We need 4,000 a year of the wall that closes one end of a ceiling air module. Take the middle of its top edge, on the outer face, as datum. The body is 1175 wide and 230 deep, and offers laps 20 wide along its top and sides, 0.8 inside that face. Underneath, a 1170 square HEPA panel seals on 10 wide foam, 4 to 14 in from the face; the body's own sealing flanges, 37 wide, stop at each side. The panel's edge is 2 in from the face, and the wall must keep the panel within 2 mm of the middle both ways. Two beams end at y = ±212, centred 31 down, with about 50 N each. Two air baffles end at y = ±390, 175 down. Three hooks at y = 0 and ±470 hang from the wall 210 down, pulling 165 N each. Inside pressure is 250 Pa.

The wall has to close, seal, carry and locate, so I fold all four jobs from one laser-cut blank of 0.8 galvanised steel, powder coated.

Its foot turns in 37 to continue the body's sealing flange, and butts between the other two with 0.2 play at each end, closed by sealant. At both lower corners a tab runs on 25 below the seat and folds round the panel's corner. That leaves the panel 1.2 of play toward the wall and 1.7 sideways, inside the 2 allowed.

Fourteen rivets close the laps: eight along the top, 150 apart, and three down each side. The beams carry the fans, so each end gets two 4 mm steel rivets. Each hook gets two pressed-in M4 nuts 36 apart, because 0.8 sheet cannot hold a thread.

The model, in FreeCAD:

```python
"""End wall."""

import math

import FreeCAD as App
import Part
from FreeCAD import Vector

SHEET = 0.8
PLATE_T = 1.5
LAP = 20  # riveted flanges
RIVET_LINE = 11
RIVET_PLAY_HOLE = 3.4
STEEL_RIVET_HOLE = 4.1
SHEET_NUT_HOLE = 5.4
SIDE = 1175
DEPTH = 230
SEAT = 37  # inward flange that the filter seals on
BEARER_H = 60
BEARER_Z, BEARER_RIVETS = -SHEET - BEARER_H / 2, (0, -20)
GUIDE_H, RELIEF = 25, 1.5  # corner guides keep the HEPA panel within 1.7 of the middle
HOLDER_SCREW_LINE = 212
BAFFLE_Y = 390
BAFFLE_Z = -175
BAFFLE_RIVETS = (-135, 135)
TRAY_RIVETS = [side * BAFFLE_Y + y for side in (-1, 1) for y in BAFFLE_RIVETS]
FILTER_H = 70
GASKET_GAP = 4
OUTLET_Z = -DEPTH - GASKET_GAP - FILTER_H
HOOKS = (-470, 0, 470)
HOOK_Z, HOOK_HOLES, HOOK_HOLE_H = OUTLET_Z - PLATE_T, (-18, 18), 95
SHELL_RIVETS = [(y, -RIVET_LINE) for y in range(-525, 526, 150)]  # y, z in an end wall
SHELL_RIVETS += [(side * (SIDE / 2 - RIVET_LINE), z) for side in (-1, 1) for z in (-40, -120, -200)]
WALL_RIVETS = SHELL_RIVETS + [(y, BAFFLE_Z - RIVET_LINE) for y in TRAY_RIVETS]
WALL_STEEL_RIVETS = [(side * HOLDER_SCREW_LINE, BEARER_Z + z) for side in (-1, 1) for z in BEARER_RIVETS]
WALL_NUTS = [(y + dy, HOOK_Z + HOOK_HOLE_H) for y in HOOKS for dy in HOOK_HOLES]


def folded(start, corner, end, t):
    """The section of a sheet along its middle line."""
    u = (start - corner).normalize()
    v = (end - corner).normalize()
    centre = corner + (u + v) * (1.5 * t)
    middle = (u + v) * (1 / math.sqrt(2))
    outer = [start - v * (t / 2), centre - v * (2 * t), centre - u * (2 * t), end - u * (t / 2)]
    inner = [end + u * (t / 2), centre - u * t, centre - v * t, start + v * (t / 2)]
    curves = [
        Part.LineSegment(outer[0], outer[1]),
        Part.Arc(outer[1], centre - middle * (2 * t), outer[2]),
        Part.LineSegment(outer[2], outer[3]),
        Part.LineSegment(outer[3], inner[0]),
        Part.LineSegment(inner[0], inner[1]),
        Part.Arc(inner[1], centre - middle * t, inner[2]),
        Part.LineSegment(inner[2], inner[3]),
        Part.LineSegment(inner[3], outer[0]),
    ]
    return Part.Face(Part.Wire([c.toShape() for c in curves]))


def flat(width, t=SHEET):
    """Half of what stays flat between two bends."""
    return width / 2 - 2 * t


def wall_holes(points, d):
    """Cylinders along x that cut the wall's rivet and nut holes."""
    return [Part.makeCylinder(d / 2, SIDE, Vector(-SIDE / 2, y, z), Vector(1, 0, 0)) for y, z in points]


height = DEPTH - 2 * SHEET
plate = Part.makeBox(SHEET, SIDE, height, Vector(-SHEET, -SIDE / 2, -height))
plate = plate.makeFillet(2 * SHEET, [e for e in plate.Edges if abs(e.Length - SHEET) < 1e-6])

# its seat butts between the housing's two
seat_half = SIDE / 2 - SEAT - 0.2
seat = folded(
    Vector(-SHEET / 2, -seat_half, 0),
    Vector(-SHEET / 2, -seat_half, SHEET / 2 - DEPTH),
    Vector(-SEAT, -seat_half, SHEET / 2 - DEPTH),
    SHEET,
).extrude(Vector(0, 2 * seat_half, 0))

# a corner guide at each end
guide_w = SEAT - 2 * SHEET - RELIEF
guide_z = -DEPTH - GUIDE_H
guide = Part.makeBox(SHEET, guide_w, 2 * GUIDE_H, Vector(-SHEET, flat(SIDE) - guide_w, guide_z))
lap = folded(
    Vector(-SHEET / 2, SIDE / 2 - LAP, guide_z),
    Vector(-SHEET / 2, (SIDE - SHEET) / 2, guide_z),
    Vector(-LAP, (SIDE - SHEET) / 2, guide_z),
    SHEET,
).extrude(Vector(0, 0, GUIDE_H - RELIEF))
guides = [guide, lap]
guides += [s.mirror(Vector(0, 0, 0), Vector(0, 1, 0)) for s in guides]

wall = plate.multiFuse([seat] + guides).removeSplitter()
holes = wall_holes(WALL_RIVETS, RIVET_PLAY_HOLE)
holes += wall_holes(WALL_STEEL_RIVETS, STEEL_RIVET_HOLE)
holes += wall_holes(WALL_NUTS, SHEET_NUT_HOLE)

result = wall.cut(holes)
Part.show(result)
```
